A recess in the underside of an acrylic base holds live terminals at up to 50 V. Your part closes it and presses a foam pad, 14.5 x 50 mm and 1.5 mm thick, into a pocket 15.5 mm wide and 1 mm deep.

Take the pad's centre as datum. Four M3 threads in the base lie at (±12, ±17) mm, drilled 8 mm deep; the screws are M3 x 8 with pan heads 2.4 mm high, and want 6 mm of thread. The base's front edge is 25.5 mm from the datum, and a rubber foot 20 mm across is centred at (-29, 2.5) mm. The bench is 8 mm below the underside, and nothing may touch it. The part is rinsed with water and sees 4 to 40 °C. Make 300 a year.

The cover must insulate, stay flat and move with the base as it warms, so it is cut from black cast acrylic like the part it sits on. A laser does the outline and holes in one pass.

At 2 mm thick it leaves exactly 6 mm of each screw in the thread. Cover and heads together hang 4.4 mm below the base, 3.6 mm clear of the bench.

The outline is 34 x 50 mm. It backs the whole foam pad and stops 0.5 mm short of the base's front edge and 2 mm short of the foot. On each side of the pocket about 9 mm of cover bears directly on the base, so tightening the screws cannot crush the foam beyond its set third. The holes are 3.4 mm for easy alignment, and the corners have a 3 mm radius.

CAD program (CadQuery, mm):

```python
"""Link cover."""

import cadquery as cq

COVER_W, COVER_L, COVER_T, COVER_R, COVER_PITCH = 34, 50, 2, 3, (24, 34)
SCREW_PASS = 3.4

result = (
    cq.Workplane("XY")
    .box(COVER_W, COVER_L, COVER_T, centered=(True, True, False))
    .edges("|Z")
    .fillet(COVER_R)
    .faces(">Z")
    .workplane(origin=(0, 0, COVER_T))
    .rarray(*COVER_PITCH, 2, 2)
    .hole(SCREW_PASS)
)
```
